- Closes the open end of a linear actuator's channel and hides the adjusting screws behind it.
- Datum: the channel's middle plane (y = 0) and its underside (z = 0).
- The channel's end face is flat, 220 mm wide up to z = 22 and 218 mm wide up to z = 69. A sheet-like arched roof, 190 mm wide with its crown at z = 116.5, ends flush with it.
- M4 threads, 11 mm deep, at y = ±102, z = 62 and at y = ±78.5, z = 8.
- The channel is bolted down on its underside, and the frame below may run on under the cap.
- All screw heads behind the cap lie below the end face. Two T-slots end at each side, at z = 13 and 54.
- No working load, only knocks by hand. It comes off whenever the belt is tensioned.
- Indoor air with some dust and oil.
- 800 a year.

The cap carries no load but is seen and handled, so it is moulded in black ABS. It is 6 mm thick and 217 mm wide, just inside the channel's sides. It stands 1.2 mm above the roof's crown, which hides the roof's cut edge.

A solid 6 mm plate would sink and warp, so the back is cored to leave a 2.5 mm rim and a face 2.2 to 2.5 mm thick. Ribs stiffen it. They are 1.4 mm thick at the back and 1.6 mm at the root, up to 0.7 of the face, so faint sink marks are possible. Solid bosses surround the four screws, whose heads sit in recesses 2.7 to 3 mm deep. Beside the lower screws the bosses are up to 4.5 mm thick, 1.8 times the face, so plainer sink marks are likely there.

Outside walls and cells have 1.5° of draft. The mould parts at the flat back and is gated at the lower edge. That edge lies 1 mm above the channel's underside, so that the gate's stub, trimmed to 0.5 mm, clears a frame that runs on under the cap. With the edge level with the underside, the stub would bear on that frame. The back is notched at the T-slot ends. On the face, a 1 mm groove, with 1.5 mm left behind it, outlines a small panel and a 0.3 mm ledge crosses at z = 22.

The part in build123d (millimetres):

```python
"""End cap, lying on its back: x runs across the channel, y is the brief's height z, and z runs outward from the channel's end face."""

import math
from collections import namedtuple
from build123d import *

BASE_W = 220
WALL_Y = 109
WALL_Z = 69
STEP_Z = 22
Slot = namedtuple("Slot", "z face mouth lip width depth")
SENSOR_SLOT = Slot(54, WALL_Y, 3.4, 1.5, 5.8, 4.6)  # for M3 nuts
FOOT_SLOT = Slot(13, BASE_W / 2, 4.4, 1.8, 7.4, 5.4)  # for M4 nuts
WALL_PORT, FOOT_PORT = (102, 62), (78.5, 8)  # M4 in the ends
CROWN_Z = 116.5
CREASE = (60, 113)
CAP_T, CAP_WALL, CAP_DRAFT, CAP_EDGE, CAP_SINK = 6, 2.5, 1.5, 1.2, 3
CAP_Y, CAP_SHOULDER, CAP_RISE = 108.5, (93.5, 103), 1.2  # the cap stands this much proud of the cover
CAP_PANEL_W, CAP_PANEL_H, CAP_PANEL_R, CAP_GROOVE = 61, 19, 9, 1  # a groove outlines the small panel
CAP_STEP = 0.3  # a fine ledge carries the base's step across the cap's face
CAP_RIB, CAP_RIB_Y, CAP_RIB_Z, CAP_NOTCH = 1.4, (-48, 0, 48), (36, 78), 5
CAP_BOSS, CAP_BOSS_R = 12, 5  # round the screws
CAP_FOOT = 1  # the lower edge lies this much above the channel's underside, to keep the gate's stub off the frame
WING_TOP = 130
CLEAR = {3: 3.4, 4: 4.5, 5: 5.5, 6: 6.6, 8: 9}
SIDES = (-1, 1)
ON_FLOOR, HANGING = (Align.CENTER, Align.CENTER, Align.MIN), (Align.CENTER, Align.CENTER, Align.MAX)


def outline(corners):
    """A closed sketch through (u, v) corners; a third number rounds that corner."""
    with BuildSketch() as sketch:
        with BuildLine():
            Polyline(*[c[:2] for c in corners], close=True)
        make_face()
        for radius in sorted({c[2] for c in corners if len(c) > 2}):
            spots = [Vector(c[:2]) for c in corners if c[2:] == (radius,)]
            fillet([v for v in sketch.vertices() if any((Vector(v) - s).length < 1e-6 for s in spots)], radius)
    return sketch.sketch


def whole(half):
    """The corners of a symmetric section, from those of its +y half."""
    right = [c for c in half if c[0] > 0]
    return right + [(-c[0], *c[1:]) for c in reversed(right)]


def arched(half, crown):
    """A symmetric section whose two last corners are joined by an arc through the crown."""
    y, z = half[-1][:2]
    with BuildSketch() as sketch:
        add(outline(whole(half)))
        with BuildLine():
            ThreePointArc((-y, z), (0, crown), (y, z))
            Line((y, z), (-y, z))
        make_face()
    return sketch.sketch


def cap_outline(inset=0):
    half = [(CAP_Y - inset, CAP_FOOT + inset, 1.5), (CAP_Y - inset, WALL_Z - 0.2 * inset, 6), (CAP_SHOULDER[0] - 0.8 * inset, CAP_SHOULDER[1] - 0.8 * inset, 2), (CREASE[0] - 0.2 * inset, CREASE[1] + CAP_RISE - inset)]
    return arched(half, CROWN_Z + CAP_RISE - inset)


CAP_SCREWS = [(side * y, z) for y, z in (WALL_PORT, FOOT_PORT) for side in SIDES]


def cap_outside():
    """The end cap before it is cored out; its back lies on z = 0 and its face looks up."""
    with BuildPart() as cap:
        loft([cap_outline().face(), Pos(0, 0, CAP_T) * cap_outline(CAP_T * math.tan(math.radians(CAP_DRAFT))).face()])
        fillet(cap.edges().group_by(Axis.Z)[-1], CAP_EDGE)
        upper_face = outline([(STEP_Z, CAP_T), (STEP_Z + 1, CAP_T - CAP_STEP), (WING_TOP, CAP_T - CAP_STEP), (WING_TOP, CAP_T + 1), (STEP_Z, CAP_T + 1)])
        extrude(Plane.YZ * upper_face, BASE_W / 2, both=True, mode=Mode.SUBTRACT)
        with BuildSketch(Plane.XY.offset(CAP_T)):
            RectangleRounded(CAP_PANEL_W + CAP_GROOVE, 2 * CAP_PANEL_H + CAP_GROOVE, CAP_PANEL_R + CAP_GROOVE)
            RectangleRounded(CAP_PANEL_W - CAP_GROOVE, 2 * CAP_PANEL_H - CAP_GROOVE, CAP_PANEL_R, mode=Mode.SUBTRACT)
        extrude(amount=-CAP_GROOVE, mode=Mode.SUBTRACT)
        with Locations(*[(u, v, CAP_T) for u, v in CAP_SCREWS]):
            Cone(4, 4.1, CAP_SINK, align=HANGING, mode=Mode.SUBTRACT)
            Cylinder(CLEAR[4] / 2, CAP_T, align=HANGING, mode=Mode.SUBTRACT)
    return cap.part


def cap_hollow():
    """The cells between rim, ribs and screw bosses, and the notches at the ends of the T-slots."""
    with BuildPart() as hollow:
        with BuildSketch():
            add(cap_outline(CAP_WALL))
            for side in SIDES:
                with Locations((side * WALL_Y, WALL_PORT[1])):
                    RectangleRounded(2 * (WALL_Y - WALL_PORT[0]) + CAP_BOSS, CAP_BOSS, CAP_BOSS_R, mode=Mode.SUBTRACT)
                with Locations((side * FOOT_PORT[0], 0)):
                    RectangleRounded(CAP_BOSS, 2 * FOOT_PORT[1] + CAP_BOSS, CAP_BOSS_R, mode=Mode.SUBTRACT)
            with Locations(*[(y, 0) for y in CAP_RIB_Y]):
                Rectangle(CAP_RIB, 2 * WING_TOP, mode=Mode.SUBTRACT)
            with Locations(*[(0, z) for z in CAP_RIB_Z]):
                Rectangle(BASE_W, CAP_RIB, mode=Mode.SUBTRACT)
        extrude(amount=CAP_T - CAP_WALL, taper=CAP_DRAFT)
        fillet(hollow.edges().group_by(Axis.Z)[-1], CAP_WALL / 4)
        with Locations(*[(side * WALL_Y, slot.z) for side in SIDES for slot in (SENSOR_SLOT, FOOT_SLOT)]):
            Box(4 * CAP_WALL, CAP_NOTCH - 1, CAP_SINK, align=ON_FLOOR)
    return hollow.part


outside, hollow = cap_outside(), cap_hollow()
with BuildPart() as cap:
    add(outside)
    add(hollow, mode=Mode.SUBTRACT)

result = cap.part
```
